Job: join a press-on tyre to the gearbox flange that drives, brakes and carries the rear of a driverless forklift. Measure along the axle from the tyre's middle plane, positive toward the gearbox.

The tyre comes bonded to a steel band, 75 wide, bored 181.8. The gearbox flange is 110 in diameter with its face at +12. A spigot of 59.94 stands 10 proud of it, and five M12 threads, 19 deep, lie on a circle of 86. The gearbox housing starts at +42 and does not turn.

Wheel load is up to 14.7 kN. The brake puts 384 N·m through the hub, more than the motor ever does. The tyre has no other fixing and must not creep. Floors are dry and indoors. One per truck makes 150 a year.

This is a round part with two diameters that must run true to each other, so I turn it from an S355 blank. At 150 a year a casting pattern would gain little.

The rim is 182 across, 0.2 more than the tyre's band, and as wide as the tyre. It is 12 thick, so it holds that press fit firmly. Both edges are chamfered to start the band.

The web is 14 thick and lies from −2 to +12. It meets the flange's face and stays near the middle plane, only 5 mm off, so the wheel load hardly bends it. The screw heads lie inside the rim. Fillets of 4 join web and rim.

A 60 mm bore centres on the spigot. Five 13.5 mm holes take the screws: 384 / 0.043 / 5 = 1.8 kN each, which clamping friction carries.

The part in FreeCAD (millimetres):

```python
"""Drive hub. z = 0 is the rim's edge away from the gearbox, and z points toward the gearbox; the tyre's middle plane is at z = 37.5."""

import math
import FreeCAD as App
import Part
from FreeCAD import Vector

CLEAR = {3: 3.4, 4: 4.5, 5: 5.5, 6: 6.6, 8: 9, 10: 11, 12: 13.5, 16: 17.5, 22: 22.5}
DRIVE_W = 75
DRIVE_HUB_D = 182
DRIVE_PILOT = 60
DRIVE_PCD = 86
DRIVE_WEB = (-2, 12)


def polar(r, angle, at=(0, 0)):
    return at[0] + r * math.cos(math.radians(angle)), at[1] + r * math.sin(math.radians(angle))


def bolt_circle(pcd, count, start=0, at=(0, 0)):
    return [polar(pcd / 2, start + 360 * k / count, at) for k in range(count)]


def path(*corners):
    """Lines through corners (r, z)."""
    return Part.makePolygon([Vector(r, 0, z) for r, z in corners]).Edges


def arc(*points):
    """Arc through three points (r, z)."""
    return Part.Arc(*[Vector(r, 0, z) for r, z in points]).toShape()


a, b = (DRIVE_W / 2 + x for x in DRIVE_WEB)
rim, dish, pilot = DRIVE_HUB_D / 2, DRIVE_HUB_D / 2 - 12, DRIVE_PILOT / 2
fillet = 4

profile = path((dish, a - fillet), (dish, 1), (dish + 1, 0), (rim - 1, 0), (rim, 1), (rim, DRIVE_W - 1), (rim - 1, DRIVE_W),
               (dish + 1, DRIVE_W), (dish, DRIVE_W - 1), (dish, b + fillet))
profile.append(arc((dish, b + fillet), polar(fillet, -45, (dish - fillet, b + fillet)), (dish - fillet, b)))
profile += path((dish - fillet, b), (pilot + 1, b), (pilot, b - 1), (pilot, a), (dish - fillet, a))
profile.append(arc((dish - fillet, a), polar(fillet, 45, (dish - fillet, a - fillet)), (dish, a - fillet)))

hub = Part.Face(Part.Wire(profile)).revolve(Vector(0, 0, 0), Vector(0, 0, 1), 360)
holes = [Part.makeCylinder(CLEAR[12] / 2, b - a, Vector(x, y, a)) for x, y in bolt_circle(DRIVE_PCD, 5, 36)]

result = hub.cut(holes)
Part.show(result)
```
